- Passes the locknut's force to a wheel bearing on a bicycle axle, so that the bearing's inner ring is held and the hub still turns.
- Datum: the outer face of the bearing's inner ring.
- Axle: M10 x 1 thread, 10 mm across, through the middle.
- Locknut: its flat face lies 4 mm from the datum; 16 mm across flats.
- Beyond 15 mm diameter the bearing turns with the hub and must not be touched.
- Load: about 15 kN of steady squeeze. The locknut, tightened to 10 N m, gives 5 kN at first; the wheel's axle nut, tightened to about 30 N m outside it, then presses the dropout, locknut and ring together with 15 kN in its place.
- Damp and some salt.
- Three in each bicycle, 60,000 a year.

Length and bore follow from the neighbours: 4 mm long, and 10.2 mm inside to slip over the thread. The outside is the choice. At 14 mm the ring bears on the inner race alone and stays 0.5 mm inside the 15 mm limit all round.

The end area is 72 mm², so 15 kN presses with 208 MPa. Mild steel S235 yields at 235 MPa, only 13% higher, and the force from a given torque varies by more than that with the grease on the thread. The tube must therefore be S355, which leaves a factor of 1.7 at the same size. I saw the rings from tube with a 1.9 mm wall, because 60,000 turned from solid bar would waste the whole core. Tumbling takes off the saw burrs, which would otherwise keep the faces from seating flat. A thin zinc coat protects against damp and hardly changes the length.

The model, in CadQuery:

```python
"""Spacer."""

import cadquery as cq

SPACER_D = 14
SPACER_WALL = 1.9
SPACER = 4

result = (
    cq.Workplane("XY")
    .circle(SPACER_D / 2)
    .circle(SPACER_D / 2 - SPACER_WALL)
    .extrude(SPACER)
)
```
